- Hides the swing joint between a robot's square shoulder housing and its round column. It turns with the housing. Yearly need: 150.
- Datum: swing axis, top of the swing bearing.
- Column: fixed, 115 mm in diameter, top at z -42. Above it a fixed cap, 107 mm across up to z -38, then 101 mm.
- Housing's lower edge at z 0: x to 61, y ±56. Left of x -36 another housing part takes over.
- The front and rear panels, inner faces at y ±54, have 3.4 mm holes at x -28 and 50, z 7.
- A belt runs at 49 mm radius from z 2 upward.
- Guests can touch it: no gap to the column that admits a finger.
- Carries only itself.

The shape has to change from a rectangle to a circle within 40 mm. Folded sheet can't do that cleanly, and a mould isn't worth having for 150 a year, so it is printed in black ASA.

The lower end is 118 mm round and stops at z -40, 2 mm above the column's top. That gap is too small for a finger, and nothing rubs. The wall is 2.6 mm, which leaves 2.9 mm round the fixed cap.

It prints upright on its round end. The corners lean out about 23 mm over the height, roughly 30° from vertical, so they need no support. Four lugs reach up behind the panels with 2.3 mm pilot holes for tapping screws. Their undersides slope at about 45° for the same reason, and they stay clear of the belt. The left side is cut off at x -35.8, where the next part begins.

CAD program (build123d, mm):

```python
"""Collar. Blends the square housing into the round column."""

import math
from build123d import *

Y = Vector(0, 1, 0)
CUT = Mode.SUBTRACT
PILOT = 2.3


def aim(point, way):
    """A place at point whose z axis runs along way: where a screw's head bears."""
    return Plane(point, z_dir=way).location


SHEET_T = 2
CASE_RIGHT = 61
CASE_Y = 56
CASE_STEP = -36
CASE_IN = CASE_Y - SHEET_T
COLLAR_D, COLLAR_LOW = 118, -40


def both_covers(points):
    """Screw places at points (x, z) of the front cover, then of the rear cover."""
    return [aim((x, s * CASE_Y, z), Y * s) for s in (-1, 1) for x, z in points]


COLLAR_SCREWS = both_covers([(-28, 7), (50, 7)])


def slab(x0, x1, y0, y1, z0, z1, mode=Mode.ADD):
    with Locations(((x0 + x1) / 2, (y0 + y1) / 2, (z0 + z1) / 2)):
        Box(abs(x1 - x0), abs(y1 - y0), abs(z1 - z0), mode=mode)


def rod(d, z0, z1, mode=Mode.ADD):
    with Locations((0, 0, (z0 + z1) / 2)):
        Cylinder(d / 2, abs(z1 - z0), mode=mode)


def drill(places, d, depth, start=0):
    """Holes from start below each screw place, depth deep."""
    with Locations(*places):
        rod(d, -start, -start - depth, CUT)


def outline(points, plane=Plane.XY, radius=0):
    """A sketch of a polygon, its corners rounded if a radius is given."""
    with BuildSketch(plane) as sketch:
        with BuildLine():
            Polyline(*points, close=True)
        make_face()
        if radius:
            fillet(sketch.vertices(), radius)
    return sketch.sketch


def rounded(x0, x1, y0, y1, radius, plane=Plane.XY):
    """A sketch of a rectangle with round corners."""
    with BuildSketch(plane) as sketch:
        with Locations(((x0 + x1) / 2, (y0 + y1) / 2)):
            RectangleRounded(abs(x1 - x0), abs(y1 - y0), radius)
    return sketch.sketch


def blend(inset):
    r = COLLAR_D / 2 - inset
    return [rounded(-r, r, -r, r, r - 0.2, Plane.XY.offset(COLLAR_LOW)), rounded(inset - CASE_RIGHT, CASE_RIGHT - inset, inset - CASE_Y, CASE_Y - inset, 2, Plane.XY.offset(-0.2))]

with BuildPart() as collar:
    loft(blend(0), ruled=True)
    loft(blend(2.6), ruled=True, mode=CUT)
    for screw in COLLAR_SCREWS:  # lugs behind the covers, on 45 degree brackets
        x, s = screw.position.X, math.copysign(1, screw.position.Y)
        lug = [(s * (CASE_IN - 0.1), 12), (s * (CASE_IN - 7.5), 12), (s * (CASE_IN - 7.5), -1), (s * (CASE_IN - 0.1), -8.5)]
        extrude(outline(lug, Plane.YZ.offset(x)), 5, both=True)
    slab(-80, CASE_STEP + 0.2, -80, 80, COLLAR_LOW, 20, CUT)
    drill(COLLAR_SCREWS, PILOT, 12)

result = collar.part
```
